This is the body of a tug's two-wheel drive unit, 300 a year. Datum: the swivel axis and the floor.

- Axle housings, 52 mm in diameter, 75 high; their flanges seat 88 mm out on each side, with four M5 screws on a 68 mm circle, 20° off vertical.
- Two gearmotors, 155 mm long and 90 square, with a 36 mm boss and four M8 screws on a 104 mm circle. They lie across the unit, 95 mm ahead of and behind the axle, and need 3 mm of chain adjustment.
- A 60 mm swivel sleeve comes down through the top and tilts 3° about pins 88 high. Two cross webs, 31 mm ahead and behind, carry the pins.
- Covers and chain guards screw down at 129 high with M4, and so does a cable clip, 116 mm behind the axis.
- Two M8 stop screws, 43 mm from the axis, 107° either side of ahead.
- Motor plugs, 26 mm thick, pass the top.

Each wheel puts 400 N at 132 mm out; the chain pulls 1,100 N.

Two side faces for housings and motors, joined by a top, make an upturned channel. I fold it from 3 mm S235: 176 mm wide, 290 long and 102 high. Its inside width of 170 mm takes a 155 mm motor lying across, so one motor goes at each end, driving opposite sides.

Each wheel load acts about 45 mm outside its cheek, an 18 N m moment that thin sheet alone would carry badly. The cross webs, welded in close beside the housings, take it from cheek to cheek.

The motor screws have slots with 3 mm of travel for the chain. The boss slot is open at the end of the cheek, so a motor goes in from the end. In the top, a 64.4 mm hole gives the sleeve its 3° of tilt, and two 30 × 50 mm slots pass the plugs.

Three millimetres is thin for threads, so the M4 and M5 screws get clinch nuts. Powder coating follows the welding.

The model, in CadQuery:

```python
"""Chassis. An upturned channel. Each cheek takes an axle housing and, in slots that tension the chain, a gearmotor"""

import math
import cadquery as cq

SIDES = (-1, 1)
CLEAR = {3: 3.4, 4: 4.5, 5: 5.5, 6: 6.6, 8: 9}  # clearance holes
CLINCH_HOLE = {4: 5.4, 5: 6.4, 6: 8.7}
WHEEL_D = 150
AXLE_Z = WHEEL_D / 2
SWIVEL = 90
STOP_R, STOP_HEAD = 43, 13
STOP_ANGLE = SWIVEL + 2 * math.degrees(math.asin(STOP_HEAD / 2 / STOP_R))
CHASSIS_T, CHASSIS_X, CHASSIS_Y, CHASSIS_Z = 3, 88, 145, (27, 129)
ROCKER_HOLE = 64.4
CHAIN_PITCH = 9.525
MOTOR_Y = 10 * CHAIN_PITCH
MOTOR_PCD = 104
MOTOR_BOSS = 36
TENSION = 3
CABLE_SLOT = (58, MOTOR_Y)
SLOT_SIZE = (50, 30)
HOUSING_D = 52
HOUSING_PCD = 68
HOUSING_ANGLE = 20
COVER_SCREW = (30, 136)
GUARD_SCREWS = ((74, -20), (74, 80))
CLIP_REACH = 8
LOOP_CLIP = 17
CHASSIS_CLIP_Y = 116


def polar(r, angle):
    return (r * math.cos(math.radians(angle)), r * math.sin(math.radians(angle)))


MOTOR_SCREWS = [polar(MOTOR_PCD / 2, 45 + 90 * k) for k in range(4)]
HOUSING_SCREWS = [polar(HOUSING_PCD / 2, up * 90 + s * HOUSING_ANGLE) for up in SIDES for s in SIDES]
SWIVEL_STOPS = [polar(STOP_R, -90 + s * STOP_ANGLE) for s in SIDES]
CABLE_SLOTS = [(-s * CABLE_SLOT[0], s * CABLE_SLOT[1]) for s in SIDES]
COVER_SCREWS = [(s * COVER_SCREW[0], k * COVER_SCREW[1]) for s in SIDES for k in SIDES]
TOP_NUTS = [*COVER_SCREWS, *[(s * x, s * y) for s in SIDES for x, y in GUARD_SCREWS], (LOOP_CLIP / 2 + CLIP_REACH, CHASSIS_CLIP_Y)]

t, x, y, (z0, z1) = CHASSIS_T, CHASSIS_X, CHASSIS_Y, CHASSIS_Z
base = cq.Workplane("XY", origin=(0, 0, z0))
inside = (
    base.box(2 * (x - t), 2 * y, z1 - z0 - t, centered=(True, True, False))
    .edges("|Y and >Z")
    .fillet(t)
)
chassis = (
    base.box(2 * x, 2 * y, z1 - z0, centered=(True, True, False))
    .edges("|Y and >Z")
    .fillet(2 * t)
    .cut(inside)
    .edges("|X and <Z")
    .fillet(6)
)

for s in SIDES:
    cheek = cq.Plane(origin=(s * x, 0, AXLE_Z), xDir=(0, s, 0), normal=(s, 0, 0))
    cuts = (
        cq.Workplane(cheek)
        .circle(HOUSING_D / 2 + 0.15)
        .pushPoints(HOUSING_SCREWS)
        .circle(CLINCH_HOLE[5] / 2)
        .pushPoints([(MOTOR_Y + y / 2 - TENSION, 0)])
        .slot2D(y + MOTOR_BOSS + 1, MOTOR_BOSS + 1)
        .pushPoints([(u + MOTOR_Y, v) for u, v in MOTOR_SCREWS])
        .slot2D(TENSION + CLEAR[8], CLEAR[8])
        .extrude(-t)
    )
    chassis = chassis.cut(cuts)

cuts = (
    cq.Workplane("XY", origin=(0, 0, z1))
    .circle(ROCKER_HOLE / 2)
    .pushPoints(CABLE_SLOTS)
    .slot2D(*SLOT_SIZE, angle=90)
    .pushPoints(SWIVEL_STOPS)
    .circle(CLEAR[8] / 2)
    .pushPoints(TOP_NUTS)
    .circle(CLINCH_HOLE[4] / 2)
    .extrude(-t)
)

result = chassis.cut(cuts)
```
